- Closes the sloping front of a wedge that deepens a gantry column at its foot.
- Datum: the column's front face, at the top of its base plate. The slope starts 230 mm in front of the datum and meets the column's face 1,280 mm up.
- It lies on the sloping edges of two side plates, 10 mm thick, outer faces 290 mm apart. It is joined to these, to the base plate and to the column.
- The column is 500 mm deep behind the datum, and bends toward the front with up to 25 kN m.
- Trucks and people pass close by.
- Needed: 40 a year.

At the foot the wedge and this face make the column 742 mm deep instead of 500. If this face took the whole push of the front side, that would be about 25 / 0.73 = 34 kN. A plate of 300 × 12 mm sees 10 MPa from it, so S235 is ample.

The length is the slope itself: √(230² + 1,280²) = 1,300 mm. The width stands 5 mm past each side plate, a ledge for the long fillet welds. I leave the ends square. Tilted by 10 degrees, the lower end opens a gap of 2 mm at its outer edge, which the weld fills, so no bevel is needed. The piece is a plain laser-cut rectangle, with a 0.5 mm chamfer on its four long edges because people brush past it.

The model, in build123d:

```python
"""Wedge face, drawn flat. The origin is the middle of its lower end's inner edge, 230 mm in front of the brief's datum; y runs up the slope, and z points outward, away from the column."""

import math
from build123d import *

EDGE_BREAK = 0.5  # ground onto the cut edges that hands and cables meet, before painting
FLANGE_T = 12
WEDGE_W, WEDGE_DEEP, WEDGE_H = 300, 230, 1280


def plate(width, length, thickness, corner=0, centre=(0, 0)):
    with BuildPart() as part:
        with BuildSketch() as sketch:
            with Locations(centre):
                Rectangle(width, length)
            if corner:
                chamfer(sketch.vertices(), corner)
        extrude(amount=thickness)
    return part.part


width = WEDGE_W
length = math.hypot(WEDGE_DEEP, WEDGE_H)
thickness = FLANGE_T

with BuildPart() as part:
    add(plate(width, length, thickness, centre=(0, length / 2)))
    chamfer(part.edges().filter_by(Axis.Y), EDGE_BREAK)

result = part.part
```
